A round signal connector for the gripper stands on top of a robot's forearm. This part holds it and closes the opening beneath. All positions are from the centre of the opening.

- Forearm: a milled flat, 54 × 54 mm with 9 mm corners, with a 25 mm opening. Four M3 threads stand at ±18, ±18 mm.
- A foam ring, 3 mm thick, lies round the opening in a rebate 33 mm across and 2 mm deep.
- Connector: M16 × 1.5 thread, 8 mm long below a flange 30 mm across. Its lock nut is 3 mm thick and 19 mm across flats, and goes on from below.
- A snagged plug may pull sideways with 100 N, 20 mm above the flat.
- Coolant splash; IP54.
- Quantity: 500 a year.

Everything here lies in one plane, so a flat piece of sheet does the job: DC01, 2 mm thick, laser cut, tumbled and zinc plated against the coolant.

The sideways pull makes 100 × 20 = 2,000 N mm. Across the connector hole 48 − 16.3 = 31.7 mm of plate is left, which sees 6 × 2,000 / (31.7 × 2²) = 95 MPa. That is within what soft sheet steel bears. With the nut, 2 + 3 = 5 mm of the connector's 8 mm thread is used.

At 48 mm square with 5 mm corners, the plate stays 3 mm inside the milled flat. It covers the foam ring and presses it down to the 2 mm of its rebate, while the rest lies on metal. The connector hole is 16.3 mm and the four screw holes are 3.4 mm. The nut is 22 mm over its corners, so it passes the 25 mm opening once it is on the connector.

The part in build123d (millimetres):

```python
"""User plate."""

import math
from build123d import *

def ring(pcd, count, start=0, centre=(0, 0)):
    """Points of a bolt circle."""
    turns = [math.radians(start + 360 * k / count) for k in range(count)]
    return [(centre[0] + pcd / 2 * math.cos(t), centre[1] + pcd / 2 * math.sin(t)) for t in turns]


def corners(u0, v0, u1, v1):
    return [(u0, v0), (u1, v0), (u1, v1), (u0, v1)]


def oblong(u0, v0, u1, v1, r):
    """Outline of a rectangle with round corners."""
    return [(u, v, r) for u, v in corners(u0 + r, v0 + r, u1 - r, v1 - r)]


LEAD_IN = 0.5
DRILL_POINT = 140
CLEAR = {3: 3.4, 4: 4.5, 5: 5.5, 6: 6.6, 8: 9, 10: 11}
SHEET_T = 2
SLOT_TRAVEL = 6
USER_PLATE = 48
USER_THREAD = 16
USER_SCREWS = corners(-18, -18, 18, 18)
SIDES = {"+X": (1, 0, 0), "-X": (-1, 0, 0), "+Y": (0, 1, 0), "-Y": (0, -1, 0), "+Z": (0, 0, 1), "-Z": (0, 0, -1)}


def spot(side, at, level):
    """The point at a level of a side; at holds its two other coordinates."""
    place = list(at)
    place.insert("XYZ".index(side[1]), level if side[0] == "+" else -level)
    return Vector(*place)


def seat(side, at, level, x_dir=None):
    """A place on a face, with z looking out of it."""
    x_dir = x_dir or ((0, 1, 0) if side[1] == "X" else (1, 0, 0))
    return Plane(spot(side, at, level), x_dir, SIDES[side]).location


def seats(side, points, level):
    return [seat(side, at, level) for at in points]


def drawing_plane(side, level):
    """The plane on which the outlines of a side are drawn."""
    plane = {"X": Plane.YZ, "Y": Plane.XZ, "Z": Plane.XY}[side[1]]
    return Plane(spot(side, (0, 0), level), plane.x_dir, plane.z_dir)


def flank_normals(a, b):
    """The outward directions in which the flank from round a to round b touches them."""
    span = Vector(*b[:2]) - Vector(*a[:2])
    along, flank = span.normalized(), a[3] if len(a) > 3 else 0
    out = Vector(along.Y, -along.X)
    if not flank:
        lean = (a[2] - b[2]) / span.length
        return [along * lean + out * math.sqrt(1 - lean**2)] * 2
    to_a, to_b = flank - a[2], flank - b[2]
    run = (to_a**2 - to_b**2 + span.length**2) / (2 * span.length)
    centre = along * run - out * math.copysign(math.sqrt(to_a**2 - run**2), flank)
    return [centre / -to_a, (span - centre) / to_b]


def outline(rounds, inset=0):
    """The face inside an outline, drawn in by inset."""
    if len(rounds) == 1:
        return Face(Wire.make_circle(rounds[0][2] - inset, Plane((*rounds[0][:2], 0))))
    pairs = list(zip(rounds, rounds[1:] + rounds[:1]))
    normals, edges = [flank_normals(a, b) for a, b in pairs], []
    for k, (a, b) in enumerate(pairs):
        coming, (leaving, arriving) = normals[k - 1][1], normals[k]
        start, corner = (Vector(*a[:2]) + n * (a[2] - inset) for n in (coming, leaving))
        end = Vector(*b[:2]) + arriving * (b[2] - inset)
        edges.append(Edge.make_tangent_arc(start, (-coming.Y, coming.X), corner))
        edges.append(Edge.make_tangent_arc(corner, (-leaving.Y, leaving.X), end) if len(a) > 3 else Edge.make_line(corner, end))
    return Face(Wire(edges))


def prism(rounds, side, start, end, inset=0, draft=0, edge=0):
    """An outline drawn from one level of a side to another; it narrows by draft, and edge rounds its far end."""
    way = Vector(SIDES[side]) * math.copysign(1, end - start)
    face = drawing_plane(side, start) * outline(rounds, inset)
    with BuildPart() as body:
        extrude(face if face.normal_at().dot(way) > 0 else -face, abs(end - start), taper=draft)
        if edge:
            fillet(body.faces().sort_by(Axis((0, 0, 0), way))[-1].edges(), edge)
    return body.part


def spun(profile):
    """A body of revolution about z from (radius, z) corners."""
    with BuildPart() as body:
        with BuildSketch(Plane.XZ):
            Polygon(*profile, align=None)
        revolve(axis=Axis.Z)
    return body.part


def arc_slot(radius, width, first, last):
    """A slot along a circle, with the middles of its round ends at two angles."""
    with BuildSketch() as slot:
        SlotArc(Edge.make_three_point_arc(*[ring(2 * radius, 1, turn)[0] for turn in (first, (first + last) / 2, last)]), width)
    return slot.face()


def removed(cut):
    """The bodies that a feature takes away."""
    if cut.kind == "face":
        return [prism(cut.at, cut.side, cut.floor, cut.top)]
    r, depth = cut.size / 2, cut.top - cut.floor
    if cut.kind == "groove":
        return [Solid.extrude(drawing_plane(cut.side, cut.floor) * arc_slot(*cut.extra), Vector(SIDES[cut.side]) * depth)]
    point = 1 / math.tan(math.radians(DRILL_POINT / 2))
    wall = {"bore": [(r + LEAD_IN, 0), (r, -LEAD_IN), (r, -depth)], "cone": [(r, 0)]}.get(cut.kind, [(r, 0), (r, -depth)])
    if cut.kind in ("tap", "ream"):
        core, end = cut.extra[0] / 2, depth + cut.extra[1]
        wall += [(core, -depth), (core, -end), (0, -end - core * point)]
    else:
        wall += [(0, -depth - (r * point if cut.kind == "drill" else 0))]
    tool = spun([(0, 0), *wall])
    return [place * tool for place in seats(cut.side, cut.at, cut.top)]


def machine(cuts):
    """Cuts features into the part that is being built."""
    for cut in cuts:
        add(removed(cut), mode=Mode.SUBTRACT, clean=False)


def plate(rounds, thickness, holes=(), slots=(), windows=(), cuts=()):
    """A flat piece; holes and slots are (diameter, points), windows are outlines."""
    with BuildPart() as piece:
        with BuildSketch():
            add(outline(rounds))
            for d, points in holes:
                with Locations(*points):
                    Circle(d / 2, mode=Mode.SUBTRACT)
            for d, points in slots:
                with Locations(*points):
                    SlotCenterToCenter(SLOT_TRAVEL, d, mode=Mode.SUBTRACT)
            for window in windows:
                add(outline(window), mode=Mode.SUBTRACT)
        extrude(amount=thickness)
        machine(cuts)
    return piece.part


half = USER_PLATE / 2

result = plate(oblong(-half, -half, half, half, 5), SHEET_T, [(CLEAR[3], USER_SCREWS), (USER_THREAD + 0.3, [(0, 0)])])
```
